- Ties together the two front legs of the tube cage over a mower's engine.
- The legs are 28 mm round tube. They lean inward toward the bottom by 25 mm over 373 mm.
- Datum: the machine's middle. At the stay's height the legs' centres lie 273.5 mm to each side.
- The legs are straight only below a bend that ends 8 mm above the stay's centre line.
- Boughs or hands may pull on it anywhere with 500 N.
- Welded and painted, outdoors. 300 a year.

A round tube sheds boughs and matches the cage. I take 19 × 2 mm in S235. With 500 N at mid-span over 517 mm, and no help from the welds at its ends, it sees 65 N m and 157 MPa, below the steel's 235 MPa. It is thinner than the 28 mm legs, so each joint has room for a weld all round.

The tube is sawn to 524.5 mm and coped at both ends to a 28 mm round. The legs lean by about 4°, but I cut the copes square to the tube, so that both ends are alike and the stay fits either way round. Its length suits its lower edge, where the legs stand closest. There it has 0.05 mm of play, and the gap grows to 1.3 mm at the top edge, which the weld fills.

CAD program (FreeCAD, mm):

```python
"""Cage stay."""

import FreeCAD as App
import Part
from FreeCAD import Vector

PLATE = 4.76  # 3/16 inch
THICK = 9.53  # 3/8 inch
WAIST = 400  # top of the mower's sides, below the legs' feet
CAGE_D = 28
CAGE_X = 277  # from the machine's middle to a leg's centre line, at the cage's top
CAGE_TOP = 785
STAY_D = 19
STAY_WALL = 2
STAY_Z = 732
FOOT_LEG_X = 252
FOOT_Z = WAIST + THICK


def round_tube(length, d, wall):
    start = Vector(-length / 2, 0, 0)
    axis = Vector(1, 0, 0)
    outer = Part.makeCylinder(d / 2, length, start, axis)
    bore = Part.makeCylinder(d / 2 - wall, length, start, axis)
    return outer.cut(bore)


STAY_HALF = CAGE_X - (CAGE_X - FOOT_LEG_X) * (CAGE_TOP - STAY_Z + STAY_D / 2) / (CAGE_TOP - FOOT_Z - PLATE / 2) - 0.05
STAY_CUT = 10.5
half = STAY_HALF
cut = STAY_CUT
d = STAY_D
wall = STAY_WALL

tube = round_tube(2 * (half - cut), d, wall)
leg = Part.makeCylinder(CAGE_D / 2, 2 * d, Vector(half, 0, -d))
tube = tube.cut(leg)
tube = tube.cut(leg.rotated(Vector(0, 0, 0), Vector(0, 0, 1), 180))

result = tube.removeSplitter()
Part.show(result)
```
